We need fifteen shelves a year for a turning plant stand. Each carries one wet pot, 90 mm across and 0.5 kg, and gets splashed.

Datum: the mast's axis, top face z = 0, pot toward +x. The mast is 42.2 mm across and passes through the shelf, which is slid and swung on it by hand. Nothing may reach beyond 175 mm from the axis.

A bracket below is held by two 3 mm countersunk wood screws at (-24.5, ±16.5). From it a spring nose, 12 mm wide, rises behind the mast and presses on it at z -1.5 with 125 N. Lower down, the spring is 22 mm wide and reaches back to x -26.2; it stays below z -2. The shelf must take the reaction at the front of the mast, low enough for this couple to hold up the pot. The shelf itself weighs about 0.1 kg.

With the pot centred 85 mm out, pot and shelf tip the joint with about 0.48 N m. Two shallow jaws at ±60° in the front of the hole bear on the mast near the lower face, 4.1 mm under the nose: 125 N x 4.1 mm = 0.51 N m. That settles the thickness at 6 mm. At 5 mm the couple would be 0.39 N m.

The rest of the hole is 42.7 mm, so the shelf slides freely. Behind it a notch 16.4 mm wide goes right through for the nose. A pocket 23.6 mm wide takes the broader spring and leaves a 1.8 mm skin on top.

The board is 174 x 156 mm, with its front edge 138 mm from the axis, 8 mm beyond the pot. The corners are cut by 9 mm and reach 154 mm.

Plywood is light and can be routed without tooling, turned over once for the pocket. Oil keeps out splashes.

The model, in OpenSCAD:

```openscad
// Shelf. The origin is on the mast's axis, in the top face.

$fn = 96;
eps = 0.01;

PIPE_D = 42.2;

SHELF_L = 174;
SHELF_W = 156;
SHELF_BACK = 36;
SHELF_CORNER = 9;
SHELF_CORNER_R = 5;
SHELF_EDGE = 1.5;
SHELF_HOLE = 42.7;

// two hollow jaws in the hole's front wedge the mast
JAW_ANGLE = 60;
JAW_SPAN = 30;
JAW_R = PIPE_D / 2 + 0.02;
JAW_LEAD = 0.4;

// room for the bracket's spring, behind the hole
NOTCH_BACK = 23;
NOTCH_W = 16.4;
POCKET_BACK = 28;
POCKET_W = 23.6;
POCKET_SKIN = 1.8;
POCKET_R = 3.2;

SHELF_T = 6;
SHELF_SCREWS = [[-24.5, -16.5], [-24.5, 16.5]];
SHELF_SCREW_HOLE = 3.2;
SHELF_SINK = 6;

HOLE_FN = 192;

function polar(r, angle) = [r * cos(angle), r * sin(angle)];

// A disc with rounded rims, its top at z = 0.
module corner() {
    r = SHELF_CORNER_R - SHELF_EDGE;
    rotate_extrude()
        hull() {
            translate([0, -SHELF_T]) square([r, SHELF_T]);
            for (z = [-SHELF_EDGE, SHELF_EDGE - SHELF_T])
                translate([r, z]) circle(SHELF_EDGE);
        }
}

// The plate: a rectangle with chamfered, rounded corners and rounded rims.
module plate() {
    x = SHELF_L / 2 - SHELF_CORNER_R;
    y = SHELF_W / 2 - SHELF_CORNER_R;
    c = SHELF_CORNER - SHELF_CORNER_R * (2 - sqrt(2));
    translate([SHELF_L / 2 - SHELF_BACK, 0, 0])
        hull()
            for (sx = [-1, 1], sy = [-1, 1], p = [[x - c, y], [x, y - c]])
                translate([sx * p[0], sy * p[1], 0]) corner();
}

module mast_hole() {
    translate([0, 0, -SHELF_T - eps])
        linear_extrude(SHELF_T + 2 * eps) {
            difference() {
                circle(SHELF_HOLE / 2, $fn = HOLE_FN);
                for (side = [-JAW_ANGLE, JAW_ANGLE])
                    polygon([
                        [0, 0],
                        polar(SHELF_HOLE, side - JAW_SPAN / 2),
                        polar(SHELF_HOLE, side + JAW_SPAN / 2)
                    ]);
            }
            circle(JAW_R, $fn = HOLE_FN);
        }
    // lead-in from below
    translate([0, 0, -SHELF_T - eps])
        cylinder(h = 2 * JAW_LEAD + eps, r1 = JAW_R + JAW_LEAD + eps, r2 = JAW_R - JAW_LEAD, $fn = HOLE_FN);
}

// A rounded pocket from below, reaching back from the mast's axis.
module pocket(back, width, depth) {
    translate([-back / 2, 0, -SHELF_T - eps])
        linear_extrude(depth + eps)
            offset(r = POCKET_R)
                square([back - 2 * POCKET_R, width - 2 * POCKET_R], center = true);
}

module screw_hole() {
    translate([0, 0, -SHELF_T - eps])
        cylinder(h = SHELF_T + 2 * eps, d = SHELF_SCREW_HOLE);
    translate([0, 0, -SHELF_SINK / 2])
        cylinder(h = SHELF_SINK / 2 + eps, r1 = 0, r2 = SHELF_SINK / 2 + eps);
}

difference() {
    plate();
    mast_hole();
    pocket(NOTCH_BACK, NOTCH_W, SHELF_T + eps);
    pocket(POCKET_BACK, POCKET_W, SHELF_T - POCKET_SKIN);
    for (p = SHELF_SCREWS)
        translate(p) screw_hole();
}
```
